Each side of a floor-standing cleanroom cabinet needs a removable outer skin, the same piece left and right, 40 a year. Heights are from the floor and widths from the middle of the side. The frame's four rails lie at 120, 480, 1,914 and 2,222.5 mm, each with M4 threads at ±330 mm. The frame starts at 100 mm, the roof sheet's underside is at 2,242.5 mm, and the side is 828 mm wide. The welded frame may be half a millimetre out at any thread. Separate stiffeners are bonded behind the skin at ±150 mm. It is wiped with disinfectant, carries only itself, and is handled by two people.

This is a flat cover, so I leave it flat: one laser-cut blank of 1.5 mm 304 with no folds. It should stand up to the disinfectant unpainted. The blank is 817.7 x 2,140.5 mm, which leaves 5 mm at each edge of the side and 2 mm under the roof. It weighs 0.818 x 2.14 x 1.5 x 7.9 = 21 kg, fair for two people. The bonded stiffeners keep the long field between the middle rails from drumming, so the sheet needn't be thicker.

Eight 5.5 mm holes take the M4 screws with 0.75 mm of play each way, more than the frame's error. They lie symmetrically about the middle, so one piece fits either side. Corners are rounded to 2 mm, and the edges are broken 0.2 to 0.5 mm on both faces because people carry it by them.

CAD program (FreeCAD, mm):

```python
"""Side panel."""

import math
import FreeCAD as App
import Part
from FreeCAD import Vector

SKIN = 1.5
TUBE = 40
PANEL_HOLE = 5.5
PACK = 6
SHIM = 2
HALF_W, DEPTH, HEIGHT, FOOT_H = 868, 900, 2250, 100
LOW_Z, SILL_Z, DECK_Z, TOP_Z = FOOT_H + TUBE / 2, 480, 1914, HEIGHT - SKIN - PACK - TUBE / 2
LEVELS, FRAME_TOP = (LOW_Z, SILL_Z, DECK_Z, TOP_Z), TOP_Z + TUBE / 2
FRONT_Y, REAR_Y = SKIN + TUBE / 2, DEPTH - SKIN - TUBE / 2
FRONT_X = HALF_W - SKIN - SHIM - TUBE / 2
REAR_X = 712
SPAN_Y = REAR_Y - FRONT_Y - TUBE
SIDE_L = math.hypot(FRONT_X - REAR_X, SPAN_Y)
SIDE_HOLES = (-330, 330)

width = SIDE_L - 10
panel = Part.makeBox(width, SKIN, FRAME_TOP - SHIM - FOOT_H, Vector(-width / 2, -SKIN, FOOT_H))
panel = panel.makeFillet(2, [e for e in panel.Edges if abs(e.Length - SKIN) < 1e-6])

holes = [
    Part.makeCylinder(PANEL_HOLE / 2, SKIN + 2, Vector(s, -SKIN - 1, z), Vector(0, 1, 0))
    for s in SIDE_HOLES
    for z in LEVELS
]
panel = panel.cut(holes)

result = panel
Part.show(result)
```
